A small pneumatic cylinder has to show its type and its 10 bar limit for as long as it is in use.

- It goes on a flat, anodised aluminium side face, 42 mm long and 39 mm high, whose long edges are rounded to 0.5 mm.
- Cylinders may stand side by side, so it must add next to nothing to the width.
- It is put on by hand after the leak test and is not removed again.
- Workshop air, fingers and greasy cloths, -10 to 60 °C.
- No load beyond wiping.
- 10,000 a year.

Nothing loads this part except wiping, so thin film is enough. I use clear self-adhesive PET, 0.1 mm thick, which adds only that much to the cylinder's width. It is cut from the roll on a steel-rule die, a simple tool for a plain outline. The print is still to be laid out.

The label measures 16 x 20 mm. That leaves room on the 39 x 42 mm face to place it by hand without running over the rounded edges, where film would start to lift. The corners have a radius of 0.8 mm for the same reason: a sharp corner is the first place a cloth catches.

The model, in CadQuery:

```python
"""Label."""

import cadquery as cq

LABEL_HEIGHT = 16
LABEL_LENGTH = 20
LABEL_THICKNESS = 0.1
LABEL_CORNER_R = 0.8

result = (
    cq.Workplane("XY")
    .rect(LABEL_HEIGHT, LABEL_LENGTH)
    .extrude(LABEL_THICKNESS)
    .edges("|Z")
    .fillet(LABEL_CORNER_R)
)
```
